Up to 5 N m must pass from the grip on an isolator's door to the switch on the back wall, through a link that stays with the switch when the door opens. From the door's front face, the switch's drive arm has a 6.1 mm square socket 11 to 29 mm behind, with a set screw 14.5 mm behind whose 2.5 mm dog fixes the depth, and the door's coupler drives a 3 × 20 mm spring pin across the link, parallel to the set screw, 2.3 mm in front. The coupler's round throat opens 0.8 mm behind and closes 11.8 mm in front, the door's depth may be 2 mm out either way, at least 8 mm must stay engaged, and 4,000 are needed a year for use inside the sealed box.

Torque at the cross pin's hole decides the material. The socket fixes a 6 mm square, and the 3 mm hole leaves two webs of 1.5 × 6 mm with centres 4.5 mm apart. At 5 N m each takes 5,000 / 4.5 = 1,110 N, a mean shear of 1,110 / 9 = 123 MPa. Mild steel yields in shear at about 235 / √3 = 136 MPa, too close, so the shaft is quenched and tempered 42CrMo4.

Square bar needs only sawing to length, two drilled holes and zinc plating.

The length is 38 mm. That puts 17.7 mm in the arm's socket and 10.1 mm in the coupler, of which 8.1 mm remains when the door sits 2 mm too far out. With the door 2 mm too far in, the tip still clears the throat's end by 0.5 mm.

Both holes are 3 mm and run the same way, so one drill and one clamping make them. The spring pin grips in the first; the second takes the set screw's dog, which holds the shaft even if the screw loosens slightly.

The model, in FreeCAD:

```python
"""Shaft."""

import FreeCAD as App
import Part
from FreeCAD import Vector

DEPTH = 110
SHEET = 1  # thickness of the box's and door's sheet
RAIL_D = 7.5
STANDOFF = 8
PIN_D = 3
SHAFT = 6
SHAFT_L = 38
SHAFT_TIP = 9.3
END_FLOAT = 2
SLIDER_Z = -SHEET - 0.2
CROSS_PIN_Z = SLIDER_Z + END_FLOAT + PIN_D / 2
BASE_D = 41.5
SET_SCREW_Z = 37.5
DOG_Z = SHEET + STANDOFF + RAIL_D + BASE_D + SET_SCREW_Z - DEPTH

shaft = Part.makeBox(SHAFT, SHAFT, SHAFT_L, Vector(-SHAFT / 2, -SHAFT / 2, SHAFT_TIP - SHAFT_L))
for z in (CROSS_PIN_Z, DOG_Z):  # for the cross pin and the set screw's dog
    shaft = shaft.cut(Part.makeCylinder(PIN_D / 2, 2 * SHAFT, Vector(-SHAFT, 0, z), Vector(1, 0, 0)))

result = shaft
Part.show(result)
```
